Outer shell half of a toy robot's right upper arm. Datum: the shoulder axis where it crosses the seam plane.

It houses a clutch. Two jaws, bored 3.1 mm, pivot 9.5 mm behind the axis and 4.6 mm above and below it, from 0.5 to 4.5 mm outboard. Their springs, 12 mm ahead, push outward with up to 15 N and end 11 mm above and below. The hub between the jaws ends 4.6 mm outboard and must not drift further.

Two lamp lenses, 14 mm across with a 16 × 1.1 mm flange, point up and down, tilted 20° back; the flange's outer face is 18.6 mm from the datum.

The elbow is 40 mm ahead. A link there, 2.8 mm thick on the seam and bored 4.6 mm, loads its pivot with 73 N. The inner half can support that pivot from 5.6 mm inboard, and otherwise follows your joints. The link is a disc 22.2 mm across with an 11.2 mm wide arm, which swings with the forearm from straight ahead to 89° up. The forearm sweeps past 8 mm outboard. 60,000 a year, dropped from 850 mm.

One ABS moulding carries the visible shape and all the clutch seats, so their positions need no adjusting. Everything inside stands along the mould's pull.

The pod is a ball of 21.3 mm radius with a 1.7 mm wall, which leaves room for jaws, springs and lens flanges. The jaws turn on 2.9 mm posts with shoulders behind them. The springs bear on 1.3 mm ribs, tied across to each other because they are pushed apart. A ring 4.8 mm outboard stops the hub. The lens flanges lie in half grooves that the other shell completes.

The elbow post is 4.4 mm in diameter at the link and runs 8.1 mm past the seam into the inner half. Held at both ends, it sees about 11 MPa from 73 N. The elbow barrel is 7.6 mm deep and clears the forearm by 0.4 mm.

Two screw bosses, behind the clutch and in the biceps, stand 0.8 mm past the seam and register the halves. Ribbed hoses and a valve decorate the outside.

The part in CadQuery (millimetres):

```python
"""Right upper arm outer. The origin is the shoulder axis at the seam.

u, v and h are x, y and z: v runs ahead to the elbow, h outboard from the seam.
The left arm's half is built first, with u up; its mirror image, the right one, has x down.
"""

import math
import cadquery as cq

UPPER_ARM = 40
WALL = 1.7
DRAFT = 1.5
RIB = 1.3
PILOT_D, BOSS_D, BOSS_PROUD = 2.05, 5, 0.8
POD_R = 21.3
POD_LENS_ANGLES, POD_LENS_D, POD_LENS_FLANGE, POD_LENS_SEAT = (-20, 200), 14, 16, 18.6
POD_RING = [(0, 15), (11.6, 15), (10.6, 19), (9, 21, 0.6), (6, 21.4), (0, 21.4)]  # (radius, distance from the shoulder)
BICEPS = [(-12.5, 8), (12.5, 8), (12.5, 27), (-12.5, 27)]
BICEPS_H = 12
ARM_NECK_HALF, BARREL_R, BARREL_H = 10.4, 11.3, 7.6
ELBOW_CAP_H = 10.2
HOSE_BED = [(-8, 4), (8, 4), (8, 25.5), (-8, 25.5)]
HOSE_BED_SIDE = [(2, 21.5), (27, 13.4)]
ARM_HOSE_U, ARM_HOSE_R, ARM_HOSE_RIBS = 3.4, 2.3, 7
VALVE = [(0, -5.6), (0.6, -5.6), (2.6, -5.3, 1.5), (4, -3, 1), (4, -1.2), (3.4, -1), (3.4, 3.8), (4.4, 4), (4.4, 5.4), (0.6, 5.8), (0, 5.8)]  # (radius, v)
VALVE_H = 20.2
ARM_SCREWS = [(0, -15.3), (5.3, 22)]
ELBOW_POST_D = 4.4
LINK_T = 2.8
PEG_D = 3
CLUTCH_AF = 9
CLUTCH_H = (0.5, 4.5)
JAW_PIVOT = (4.6, -9.5)
JAW_SPRING_V = 12
SPRING_FITTED = 6.8
SPRING_FOOT = 4.2


def both(points):
    """A whole outline from its right half."""
    return [*points, *[(-p[0], *p[1:]) for p in reversed(points)]]


def oblong(u0, u1, v0, v1):
    return [(u0, v0), (u1, v0), (u1, v1), (u0, v1)]


def moved_in(points, by):
    """The corners of a counterclockwise outline moved inward."""
    points = [cq.Vector(*p) for p in points]
    corners = []
    for a, p, b in zip(points[-1:] + points[:-1], points, points[1:] + points[:1]):
        d, e = (p - a).normalized(), (b - p).normalized()
        corners.append(p + (e - d) * (by / d.cross(e).z))
    return corners


def rounded(workplane, points):
    """The closed wire through corners (x, y, radius); the first corner is sharp."""
    places = [cq.Vector(*p[:2]) for p in points]
    wire = workplane.moveTo(places[0].x, places[0].y)
    for k in range(1, len(points)):
        p = places[k]
        if len(points[k]) < 3:
            wire = wire.lineTo(p.x, p.y)
            continue
        d = (places[k - 1] - p).normalized()
        e = (places[(k + 1) % len(places)] - p).normalized()
        half = d.getAngle(e) / 2
        leg = points[k][2] / math.tan(half)
        start, end = p + d * leg, p + e * leg
        middle = p + (d + e).normalized() * (leg * (1 - math.sin(half)) / math.cos(half))
        wire = wire.lineTo(start.x, start.y).threePointArc((middle.x, middle.y), (end.x, end.y))
    return wire.close()


def pad(points, height, wall=0, base=0, lean=DRAFT, datum=0):
    """A drafted block on an outline. With wall: the room inside it."""
    low, high = base - 0.5 * (wall > 0), height - wall
    under, over = (
        [p + cq.Vector(0, 0, h) for p in moved_in(points, wall + (h - datum) * math.tan(math.radians(lean)))]
        for h in (low, high)
    )
    sides = [[under[k - 1], under[k], over[k], over[k - 1]] for k in range(len(under))]
    faces = [cq.Face.makeFromWires(cq.Wire.makePolygon(f, close=True)) for f in (under[::-1], over, *sides)]
    return cq.Workplane(obj=cq.Solid.makeSolid(cq.Shell.makeShell(faces)))


def spun(workplane, points):
    """A solid of revolution from a profile (radius, place along the axis) that starts and ends on the axis."""
    return rounded(workplane, points).revolve(360, (0, 0, 0), (0, 1, 0))


def upper(solid, wall=0):
    """What lies above the seam; a room reaches a little below it."""
    return solid.intersect(cq.Workplane(origin=(0, 0, -0.5 * (wall > 0))).box(900, 900, 200, centered=(True, True, False)))


def lower(solid):
    """What stands past the seam."""
    return solid.intersect(cq.Workplane(origin=(0, 0, -200)).box(900, 900, 200, centered=(True, True, False)))


def post(at, d, low, high, lean):
    """A round post along h, d across at its low end."""
    far = d - 2 * (high - low) * math.tan(math.radians(lean))
    return cq.Workplane(obj=cq.Solid.makeCone(d / 2, far / 2, high - low, cq.Vector(*at, low)))


def tube(at, outside, bore, low, high=45):
    """A drafted boss that stands on the shell's wall and ends at low."""
    return post(at, outside, low, high, -0.6).cut(post(at, bore, low, high, 0.55))


def rib(u0, u1, v0, v1, low=-1):
    """A drafted rib that stands on the shell's wall and ends at low."""
    return pad(oblong(u0, u1, v0, v1), 60, base=low, lean=-0.6, datum=low)


def pod_lens_workplanes():
    """Workplanes with y along the axes of the lenses and x down."""
    angles = [math.radians(angle) for angle in POD_LENS_ANGLES]
    return [cq.Workplane(cq.Plane((0, 0, 0), (0, 0, -1), (math.sin(a), -math.cos(a), 0))) for a in angles]


def upper_arm_masses(wall=0):
    ball = upper(cq.Workplane(cq.Plane((0, 0, 0), (0, 0, -1), (0, 1, 0))).sphere(POD_R - wall), wall)
    biceps = pad(BICEPS, BICEPS_H, wall).edges("not <Z").fillet(3 - wall)
    neck = pad(oblong(-ARM_NECK_HALF, ARM_NECK_HALF, 20, UPPER_ARM), BARREL_H - 0.3, wall)

    slope = 0.28 / (BARREL_H + 3)
    barrel = upper(spun(cq.Workplane("XZ", origin=(0, UPPER_ARM, 0)), [
        (0, -3),
        (BARREL_R + 0.08 - wall, -3),
        (BARREL_R - 0.2 - wall + slope * wall, BARREL_H - wall, max(1 - wall, 0.3)),
        (0, BARREL_H - wall),
    ]), wall)

    (v0, h0), (v1, h1) = HOSE_BED_SIDE
    drop = wall * math.hypot(v1 - v0, h1 - h0) / (v1 - v0)
    roof = (
        cq.Workplane("YZ")
        .polyline([(v0, -9), (v1, -9), (v1, h1 - drop), (v0, h0 - drop)])
        .close()
        .extrude(50, both=True)
    )
    hose_bed = pad(HOSE_BED, 30, wall, base=6).intersect(roof)

    if not wall:
        neck = neck.edges("not <Z").fillet(1.2)
        hose_bed = hose_bed.edges("not <Z").fillet(1.2)
    return ball.union(biceps).union(neck).union(barrel).union(hose_bed)


def upper_arm_skin():
    """The outside of the shell half."""
    skin = upper_arm_masses()
    for workplane in pod_lens_workplanes():
        skin = skin.union(upper(spun(workplane, POD_RING)))

    valve = cq.Workplane(origin=(0, 0, VALVE_H))
    skin = skin.union(rounded(valve, VALVE).revolve(180, (0, 0, 0), (0, -1, 0)))
    skin = skin.union(rounded(cq.Workplane(origin=(0, 0, VALVE_H)), both(VALVE[1:-1])).extrude(-1.5))

    (v0, h0), (v1, h1) = HOSE_BED_SIDE
    slope = (h1 - h0) / (v1 - v0)
    for k in range(ARM_HOSE_RIBS):
        v = 9.5 + 2.2 * k
        base, top = h0 + slope * (v + 2 - v0) - 0.4, h0 + slope * (v - v0) + 1.3
        for s in (1, -1):
            skin = skin.union(
                cq.Workplane(origin=(s * ARM_HOSE_U, v, base))
                .box(2 * ARM_HOSE_R, 1.6, top - base, centered=(True, True, False))
                .edges("not <Z")
                .fillet(0.6)
            )
    return skin


def upper_arm_hollow(bosses):
    """The room that the mould's core takes out of the shell half."""
    lens_r, flange_r = POD_LENS_D / 2 + 0.1, POD_LENS_FLANGE / 2 + 0.1
    elbow = (0, UPPER_ARM)
    hollow = upper_arm_masses(WALL)
    for angle in POD_LENS_ANGLES:
        seat = rib(POD_LENS_SEAT - 2.3, POD_R, -POD_R / 1.8, POD_R / 1.8)
        hollow = hollow.cut(seat.rotate((0, 0, 0), (0, 0, 1), angle))
    groove = [(0, 14), (lens_r - 0.6, 14), (lens_r - 0.6, POD_LENS_SEAT - 1.35), (flange_r, POD_LENS_SEAT - 1.2), (flange_r, POD_LENS_SEAT + 0.1), (lens_r, POD_LENS_SEAT + 0.2), (lens_r, 21.6), (1, 22.2), (0, 22.2)]
    for workplane in pod_lens_workplanes():
        hollow = hollow.union(upper(spun(workplane, groove), 1))
    hollow = hollow.union(pad([(-9.6, 30), (13, 30), (13, 54), (-13, 54), (-13, 36)], LINK_T / 2 + 0.2, base=-0.5))  # the elbow link's slot

    low, high = CLUTCH_H
    foot = SPRING_FOOT + SPRING_FITTED
    for boss in bosses:
        hollow = hollow.cut(boss)
    hollow = hollow.cut(tube(elbow, ELBOW_POST_D + 2, ELBOW_POST_D - 1, LINK_T / 2 + 0.15))
    hollow = hollow.cut(tube((0, 0), CLUTCH_AF - 3.4, 3, high + 0.3))
    for s in (1, -1):
        p = (s * JAW_PIVOT[0], JAW_PIVOT[1])
        hollow = hollow.cut(post(p, PEG_D - 0.1, -1, high + 1, -0.6).union(post(p, PEG_D + 1, high + 0.1, 30, -0.6)))
        hollow = hollow.cut(rib(*sorted((s * foot, s * (foot + RIB))), JAW_SPRING_V - 2.5, JAW_SPRING_V + 6, low - 0.4))
    for reach, v, gap in ((foot + 0.5, JAW_SPRING_V, 0.1), (*JAW_PIVOT, 0.3)):  # ties between the springs' seats, and between the jaws' posts
        hollow = hollow.cut(rib(-reach, reach, v - RIB / 2, v + RIB / 2, high + gap))
    return hollow


def make_left_upper_arm_outer():
    # screw bosses and the elbow's pivot; their ends stand past the seam
    bosses = [tube(p, BOSS_D, PILOT_D, -BOSS_PROUD) for p in ARM_SCREWS]
    bosses.append(tube((0, UPPER_ARM), ELBOW_POST_D - 0.15, PILOT_D, WALL + 0.4 - ELBOW_CAP_H))
    half = upper_arm_skin().cut(upper_arm_hollow(bosses))
    for boss in bosses:
        half = half.union(lower(boss))
    return half


shape = make_left_upper_arm_outer()

result = shape.mirror("YZ")
```
